Two a year of a bearing housing for a steered field wheel. It is held in a split clamp with a 36 mm bore, 60 mm high. Taking the clamp's underside as zero, the bearings' outer end faces are 25 mm below and 56 mm above it. Both bearings are 20 × 32 × 7 mm, and a 23.5 mm spacer turns between them.

The wheel pushes the housing upward into the clamp with up to 330 N, and a kerb pushes the lower bearing sideways with 2.6 kN. A coupling turns just above the clamp, so the housing may not stand higher than its top. Expect mud and water.

Friction alone shouldn't carry the wheel's push. The part below the clamp is 38 mm in diameter, which leaves a 1 mm step against the clamp's underside. Its area is π/4 × (38² - 36²) = 116 mm², so 330 N gives under 3 MPa. The kerb gives 2,600 × 0.0215 = 56 N m, or 19 MPa.

The tube is 81 mm long, with a 31.98 mm seat, 7 mm deep, at each end for a press fit. The 28 mm bore between them leaves a 2 mm shoulder for each outer ring and clears the spacer.

The upper seat lies inside the clamp, where the wall is thin and the squeeze would reach the bearing. The outside is therefore relieved to 35.6 mm over the top 9 mm, and the clamp grips only the thicker part below.

It is turned from 6061-T6 bar. The second seat is cut with the finished outside held in a collet, so both run true. The anodising masks the seats.

The model, in OpenSCAD:

```openscad
// Head tube. A 6804 seat at each end; the collar takes the wheel's load up into the clamp.
//
// z runs up from the ground: the clamp's underside, zero in the brief, is at z = 403.

$fn = 96;

LEAD_IN = 0.5;
HEAD_CLAMP = 403;
HEAD_TUBE = [378, 459];
HEAD_COLLAR_D = 38;
HEAD_TUBE_D = 36;
HEAD_TUBE_BORE = 28;
HEAD_RELIEF_D = 35.6;  // keeps the clamp's squeeze off the upper bearing
HEAD_RELIEF_L = 9;
B6804 = [20, 32, 7, 23.8];
HEAD_SEAT = B6804[1] - 0.02;

z0 = HEAD_TUBE[0];
z1 = HEAD_TUBE[1];
c = LEAD_IN;
seat = HEAD_SEAT / 2;
w = B6804[2];

HEAD_TUBE_PROFILE = [  // (radius, z) from the top: relief, clamped length, collar
    [HEAD_RELIEF_D / 2 - c, z1],
    [HEAD_RELIEF_D / 2, z1 - c],
    [HEAD_RELIEF_D / 2, z1 - HEAD_RELIEF_L],
    [HEAD_TUBE_D / 2, z1 - HEAD_RELIEF_L - 1],
    [HEAD_TUBE_D / 2, HEAD_CLAMP],
    [HEAD_COLLAR_D / 2, HEAD_CLAMP]
];

// A profile of (radius, z) revolved about z.
module turned(points) {
    rotate_extrude() polygon(points);
}

turned(concat(HEAD_TUBE_PROFILE, [
    [HEAD_COLLAR_D / 2, z0 + c],
    [HEAD_COLLAR_D / 2 - c, z0],
    [seat + c, z0],
    [seat, z0 + c],
    [seat, z0 + w],
    [HEAD_TUBE_BORE / 2, z0 + w],
    [HEAD_TUBE_BORE / 2, z1 - w],
    [seat, z1 - w],
    [seat, z1 - c],
    [seat + c, z1]
]));
```
